This part joins the upper and lower spar caps of a model aircraft's wing panel and carries the shear between them. The caps' facing sides are 28.2 mm apart at the inner end and 15.0 mm apart at the outer end, 1,005 mm away. Sixteen ribs cross it. Measured from the inner end to each rib's inner face, those at 0, 68.7, 137.4, 206.1 and 274.8 mm are 3 mm thick. Those at 343.5 mm, then every 67.75 mm to 750 mm, then every 63.4 mm to 1,003.5 mm, are 1.5 mm thick. Each rib is slotted from below to half the wing's depth. Shear reaches about 120 N in the first 278 mm and 70 N beyond. It stays dry under film; four are needed a year.

The web must carry shear and also set the rib spacing, so I make it one full-length plate that serves as the assembly jig. It is 1.5 mm aircraft plywood, cut by laser, which places all sixteen slots in one pass.

The plate tapers with the gap between the caps. Each slot opens upward and reaches down to half the wing's depth, so ribs drop on from above and interlock. Slots are 0.2 mm wider than the rib, for glue. The first and last ribs stand at the ends, so their slots are open steps.

The weakest place in the highly loaded length is under the slot at 274.8 mm. There 12.3 mm of height remains: 120 N / (12.3 x 1.5 mm) = 6.5 MPa average shear, before counting the glued rib that fills the slot.

CAD program (CadQuery, mm):

```python
"""Shear web."""

import math

import cadquery as cq


def spaced(first, last, bays):
    return [first + (last - first) * k / bays for k in range(bays + 1)]


SHEETING = 0.6
THIN_PLY = 1.5
PLY = 3
GLUE = 0.1  # play on each side of a slot and at each end of the plate
ROOT_X = 195
JOINT_X = 1200
ROOT_CHORD, TIP_CHORD, SWEEP = 315, 210, 8
CREST = 12.5  # height of the section's flat top in % of chord
SPAR_AT = 25
CAP = (10, 5)
CUT_IN, CUT_OUT = 540, 945  # the elevon's bay
RIB_X = spaced(ROOT_X, CUT_IN - THIN_PLY, 5)[:-1] + spaced(CUT_IN - THIN_PLY, CUT_OUT, 6)[:-1] + spaced(CUT_OUT, JOINT_X - THIN_PLY, 4)
JOINER_RIBS = 5
RIB_T = [PLY if k < JOINER_RIBS else THIN_PLY for k in range(len(RIB_X))]


def station(x):
    """Leading edge and chord at x."""
    share = min(max((x - ROOT_X) / (JOINT_X - ROOT_X), 0), 1)
    return -SWEEP * share, ROOT_CHORD + share * (TIP_CHORD - ROOT_CHORD)


def chord_y(x, percent):
    lead, chord = station(x)
    return lead - percent * chord / 100


def crest(x):
    return CREST * station(x)[1] / 100


x0 = ROOT_X
x1 = JOINT_X
inset = SHEETING + CAP[1]
length = math.hypot(x1 - x0, chord_y(x1, SPAR_AT) - chord_y(x0, SPAR_AT))


def along(x):
    """Distance along the swept web at x."""
    return (x - x0) * length / (x1 - x0)


plate = (
    cq.Workplane("XY")
    .polyline([
        (GLUE, inset),
        (length - GLUE, inset),
        (length - GLUE, crest(x1) - inset),
        (GLUE, crest(x0) - inset),
    ])
    .close()
    .extrude(THIN_PLY / 2, both=True)
)

for x, t in zip(RIB_X, RIB_T):
    start, end = along(x) - GLUE, along(x + t) + GLUE
    bottom = crest(x + t) / 2
    slot = (
        cq.Workplane("XY", origin=(start, bottom, -THIN_PLY))
        .box(end - start, 50 - bottom, 2 * THIN_PLY, centered=False)
    )
    plate = plate.cut(slot)

result = plate
```
